Two of the drone's four rotors turn clockwise, seen from above; this is their propeller. In a hover each lifts 6.75 g at 34,000 rpm, after the cage has taken about a fifth of the thrust. At full throttle it runs at 42,000 rpm and 0.55 mN m.

It sits on a plain 1 mm steel shaft that stands 2.6 mm above the flat top of a 6 mm motor can. Taking that top as zero, a lattice hangs overhead, 4.1 mm up at 16 mm from the shaft on the outward side. Walls stand 18.2 mm from the shaft outward and 18.5 mm inward. They flex in a crash, so keep about 2 mm away.

A repairer must be able to lift it off with a thin fork and press on a new one by hand, always at the same height. The drone hits floors and furniture. Yearly need: 400,000.

The blades sweep a circle of 32 mm, which leaves 2.2 mm to the nearer wall. From 12.5 mm radius outward they bend down, by 0.7 mm at the tip. The tips of straight blades would reach 2.6 mm above the can, which leaves 4.1 − 2.6 = 1.5 mm to the lattice instead of about 2 mm; the bent ones reach 1.9 mm, which leaves 4.1 − 1.9 = 2.2 mm. Two blades, up to 5.9 mm wide, twist from 32° at the hub to 14° at the tip, because the inner part moves more slowly through the same stream of air.

PP survives knocks, and injection moulding gives the twisted blades directly, with a parting that follows them. They are 0.9 mm thick in the middle so that PP fills them, with a round nose and a 0.3 mm trailing edge.

At 42,000 rpm a blade of about 0.05 g pulls with 0.00005 × 0.009 × 4,400² = 8.7 N. Over roughly 1.8 mm² at the hub that is 5 MPa, which PP carries. The bent end, about 0.011 g, pulls with 0.000011 × 0.014 × 4,400² = 3 N of this, and lies on average 0.2 mm lower than a straight one. That bends the blade with 3 × 0.2 = 0.6 N mm, which adds up to 3 MPa at the hub, where the section modulus is about 0.2 mm³. PP carries these 8 MPa too.

The hub's 0.96 mm bore presses on the shaft. It is blind and 1.8 mm deep, so the shaft's end sets the height and leaves 0.8 mm over the can for the fork.

CAD program (FreeCAD, mm):

```python
"""Propeller CW. Its hub's lower end is at z = 0, which is 0.8 mm above the top of the motor can."""

import math
import FreeCAD as App
import Part
from FreeCAD import Vector

SHAFT_GRIP = 0.04
SHAFT_D = 1
SHAFT_L = 2.6
HUB_D, HUB_GAP, HUB_CAP, HUB_DIMPLE = 3.6, 0.8, 0.6, (1, 0.1)  # the cap stops on the shaft's end, and leaves a gap over the can for a lifting fork
HUB_H = SHAFT_L - HUB_GAP + HUB_CAP
BLADE_Z, BLADE_CAMBER = 1, 0.06  # the chord's height on the hub; the camber's share of the width
BLADE_T, BLADE_NOSE, BLADE_EDGE = 0.9, 0.6, 0.3  # middle, round leading edge, trailing edge: a blade is as thick as PP must be to fill
BLADE = [(1.2, 2, 32), (3.5, 3.6, 28), (6.5, 5.3, 24), (9.5, 5.9, 20), (12.5, 5.7, 17), (14.9, 4.9, 15), (15.9, 3.2, 14)]  # radius, width, pitch angle
BEND_R, BEND_DROP = 12.5, 0.7  # from that radius outward a blade bends down, by so much at its tip, to stay clear of the lattice overhead


def blade_slope(angle, hand):
    """Rise of the blade that points along +x, for each millimetre of y; hand is 1 for anticlockwise, seen from above."""
    return hand * math.tan(math.radians(angle))


hand = -1

sections = []
for r, width, angle in BLADE:
    drop = BEND_DROP * (max(r - BEND_R, 0) / (BLADE[-1][0] - BEND_R)) ** 2
    at = lambda y, lift: Vector(r, y, BLADE_Z - drop + y * blade_slope(angle, hand) + lift)
    nose, tail, crest = hand * (width - BLADE_NOSE) / 2, -hand * width / 2, BLADE_CAMBER * max(width, 5)
    upper, lower = [
        Part.Arc(at(tail, side * BLADE_EDGE / 2), at(0, crest + side * BLADE_T / 2), at(nose, side * BLADE_NOSE / 2)).toShape()
        for side in (1, -1)
    ]
    front = Part.Arc(at(nose, BLADE_NOSE / 2), at(nose + hand * BLADE_NOSE / 3, 0), at(nose, -BLADE_NOSE / 2)).toShape()
    back = Part.LineSegment(at(tail, -BLADE_EDGE / 2), at(tail, BLADE_EDGE / 2)).toShape()
    sections.append(Part.Wire([upper, front, lower, back]))
blade = Part.makeLoft(sections, True, False, False, 8)  # solid, smooth, open, up to degree 8

rotor = Part.makeCylinder(HUB_D / 2, HUB_H)
rotor = rotor.makeFillet(0.25, [e for e in rotor.Edges if e.BoundBox.ZMin > HUB_H - 0.01])
rotor = rotor.fuse([blade, blade.rotated(Vector(0, 0, 0), Vector(0, 0, 1), 180)]).removeSplitter()

# shaft hole, countersunk at the hub's lower end
sink_r = SHAFT_D / 2 + 0.2
shaft_hole = Part.makeCylinder((SHAFT_D - SHAFT_GRIP) / 2, HUB_H - HUB_CAP)
countersink = Part.makeCone(sink_r, 0, sink_r / math.tan(math.radians(82 / 2)))
rotor = rotor.cut(shaft_hole.fuse(countersink))

# dimple in the hub's top
rotor = rotor.cut(Part.makeCylinder(HUB_DIMPLE[0] / 2, HUB_DIMPLE[1], Vector(0, 0, HUB_H - HUB_DIMPLE[1])))

result = rotor
Part.show(result)
```
